This lever holds a press's clutch disengaged by catching a tail that turns with the shaft. Coordinates are (right, up) in mm from its pivot, seen from the front.

- Pivot: a screw shoulder 10 mm thick and 10 long.
- Shaft axis: (75, 90). The tail comes from the right and stops with its lower corner at (92, 15). It sweeps a radius of 78 mm.
- Release: a hook lifts a 10 mm dowel at (-62, 0) and turns the lever 11 degrees clockwise. The tail must then pass.
- Rest: against the underside of a 22 mm buffer at (135, 19).
- If the lever returns early, the tail must be able to ride over it.
- Closing: a push spring, 12.8 mm inside, stands on a fixed fork at (57, -70) with a 10 mm gap, which points up to the right at 45 degrees. A pull spring hangs from (167, 151). Either must close it alone.
- 200 a year, a blow at every stroke.

All the work lies in one plane, so the latch is a C45 plate, laser cut and ground to 9.8 mm to turn freely on the 10 mm shoulder. The tooth takes the tail's blows; its face and slope are milled and induction hardened.

The tooth's face leans back 3 mm in 17. The tail's push then passes almost through the pivot and does not throw the latch open. Turning 11 degrees takes the tooth's tip from 66 to 84 mm off the shaft's axis, outside the tail's sweep. Its back slopes at 25 degrees, so a latch that returns early pushes the tail on.

The top edge beyond the tooth is flat at 8 mm and rests against the buffer. A 7 mm stem runs through the push spring and the fork, so the spring cannot escape. An M5 hole at (186, 31) takes the pull spring's screw, far out, where a weak spring is enough. The tail end has a press hole for the dowel.

CAD program (build123d, mm):

```python
"""Latch."""

import math
from collections import namedtuple
from build123d import *

Chamfer = namedtuple("Chamfer", "leg")


def polar(r, angle, about=(0, 0)):
    return about[0] + r * math.cos(math.radians(angle)), about[1] + r * math.sin(math.radians(angle))


def swung(point, angle, about=(0, 0)):
    """A point that is given from `about`, turned anticlockwise round it."""
    return polar(point[1], angle + 90, polar(point[0], angle, about))


DOWEL_GRIP = 0.02  # by which a hole is reamed under its m6 dowel
END_PLAY = 0.2
LATCH_PLATE = 10  # latch and hook are ground thinner, to turn on shoulders of this length
LATCH_T = LATCH_PLATE - END_PLAY
LATCH_PIVOT_D = 10
TOOTH_FOOT, TOOTH_TIP, TOOTH_SLOPE, TOOTH_BACK_L = (92, 8, 3.5), (89, 25), 25, 32  # if the latch is back while the tail is still over the tooth, the tooth's slope pushes the tail on
LATCH_TOOTH = [TOOTH_FOOT, TOOTH_TIP, (*polar(TOOTH_BACK_L, 180 + TOOTH_SLOPE, TOOTH_TIP), 10)]
LATCH_END, LATCH_TAIL = [(150, -12, 50), (197, 30, 6), (187, 41, 6), (146, TOOTH_FOOT[1], 30)], [(0, 17, 60), (-74, 11, 9), (-74, -11, 9), (0, -17, 60)]  # all from its pivot
LATCH_ANCHOR = (186, 31)
ANCHOR_M = 5
STEM_AT, STEM_ANGLE, STEM_W, STEM_ROOT, STEM_SEAT_W = 90, -45, 7, 58, 18  # its axis passes the pivot at that distance and angle; its root lies so far along it
SPRING_FORK_AT = -9
SPRING_FORK_T = 8
LATCH_PIN_R = 62
LATCH_PIN_D = 10


def outline(corners):
    """A face through the corners, rounded or chamfered where a corner says so."""
    with BuildSketch() as face:
        Polygon(*[c[:2] for c in corners], align=None)
        for u, v, edge in (c for c in corners if len(c) == 3):
            corner = face.vertices().sort_by_distance((u, v, 0))[0]
            if isinstance(edge, Chamfer):
                chamfer(corner, edge.leg)
            else:
                fillet(corner, edge)
    return face.sketch


def latch_side(tooth=LATCH_TOOTH):
    half, seat, end = STEM_W / 2, STEM_SEAT_W / 2, SPRING_FORK_AT - SPRING_FORK_T / 2
    stem = [(-seat, STEM_ROOT), (-half, STEM_ROOT, 0.5), (-half, end, 2), (half, end, 2), (half, STEM_ROOT, 0.5), (seat + 1, STEM_ROOT, 2)]
    return outline([*LATCH_TAIL, *[(*swung((STEM_AT + across, along), STEM_ANGLE), *r) for across, along, *r in stem], *LATCH_END, *tooth])


with BuildPart() as latch:
    with BuildSketch(Plane.XZ):
        add(latch_side())
        Circle(LATCH_PIVOT_D / 2, mode=Mode.SUBTRACT)
        with Locations((-LATCH_PIN_R, 0)):
            Circle((LATCH_PIN_D - DOWEL_GRIP) / 2, mode=Mode.SUBTRACT)
        with Locations(LATCH_ANCHOR):
            Circle(ANCHOR_M / 2, mode=Mode.SUBTRACT)  # M5
    extrude(amount=-LATCH_T)

result = latch.part
```
